The back of our laser head needs a closing panel that holds the cable socket and two lamps. Take heights from the mounting face and sideways sizes from the centreline, looking along the beam.

It lies in a cast rebate 3.5 mm deep, from 30 to 113 mm up, which narrows from 131.6 mm at the bottom to 109.3 mm at the top. M3 threads stand at ±60, 35 up and ±51, 108 up. Nothing but the socket with its screws and the lamps should stand out past the frame.

The socket sits outside, 25 mm left and 83 mm up. It has a 22.2 mm barrel, a 28.6 mm square flange 1.6 mm thick, and 3.2 mm holes on a 23 mm square. The lamps have M6 threads, 8 mm bezels and nuts 10 mm across flats; they must stay visible with the plug in.

1,000 a year, for clean room air at 0 to 40 °C. Hands push and twist the bayonet plug. In transport the 18 g socket sees 15 g.

The hand on the plug is the main load; in transport the socket pulls only 0.018 kg × 147 m/s² = 2.6 N. The part is a flat plate with accurate holes, so I laser cut it from 1.5 mm 5052 sheet, tumble it and paint it.

In the 3.5 mm rebate its face lies 2 mm below the frame, which hides the panel's own M3 button heads, 1.65 mm high. The outline leaves about 0.6 mm all round, and 3.6 mm screw holes let it shift 0.3 mm to meet the threads.

The socket's hole is 22.8 mm, 0.3 mm clear of the barrel, and the flange covers it against dust. Its four 3.4 mm holes are plain, for screws with nuts behind, because 1.5 mm of sheet would hold only three turns of M3 thread. About 3 mm of metal remains between them and the large hole.

The 6.4 mm lamp holes lie 95 mm up, 15 and 32 mm right of centre. That puts the nearer bezel almost 22 mm from the socket's flange, clear of the plug, and leaves room for both nuts.

The part in build123d (millimetres):

```python
"""Rear panel, drawn as seen from inside the head.

x runs to the left looking along the beam, y up from the mounting face; the outer face is at z = 0."""

from math import atan, cos, tan
from build123d import *

CLEAR_M3 = 3.4
LOOSE_M3 = 3.6
WIDTH = 142
HEIGHT = 118
TOP_WIDTH = 118
SIDE = WIDTH / 2
RIM = 29
CORNER = 2.5
LEAN = atan((WIDTH - TOP_WIDTH) / 2 / (HEIGHT - RIM))
REBATE = 5
REBATE_Z = 30
SHEET = 1.5
PANEL_GAP = 0.7
PANEL_HOLES = [(s * x, z) for s in (-1, 1) for x, z in ((60, 35), (51, 108))]
SOCKET = (25, 83)
SOCKET_D = 22.2
SOCKET_PITCH = 23
SOCKET_HOLES = [(SOCKET[0] + a * SOCKET_PITCH / 2, SOCKET[1] + b * SOCKET_PITCH / 2) for a in (-1, 1) for b in (-1, 1)]
LAMPS = [(-15, 95), (-32, 95)]
LAMP_D = 6


def arch(inset, bottom):
    """The end frame's outline, set in by so much."""
    top = HEIGHT - inset
    low, high = (SIDE - inset / cos(LEAN) - (z - RIM) * tan(LEAN) for z in (bottom, top))
    return [(low, bottom), (high, top), (-high, top), (-low, bottom)]


def rounded(points, radius=CORNER):
    with BuildSketch() as outline:
        Polygon(*points, align=None)
        fillet(vertices(), radius)
    return outline.face()


def panel_outline():
    with BuildSketch() as outline:
        add(rounded(arch(REBATE + PANEL_GAP, REBATE_Z + PANEL_GAP), 2))
        with Locations(PANEL_HOLES):
            Circle(LOOSE_M3 / 2, mode=Mode.SUBTRACT)
    return outline.sketch


with BuildPart() as panel:
    extrude(panel_outline(), SHEET)
    for places, d in ([SOCKET], SOCKET_D + 0.6), (SOCKET_HOLES, CLEAR_M3), (LAMPS, LAMP_D + 0.4):
        with Locations(places):
            Hole(d / 2)

result = panel.part
```
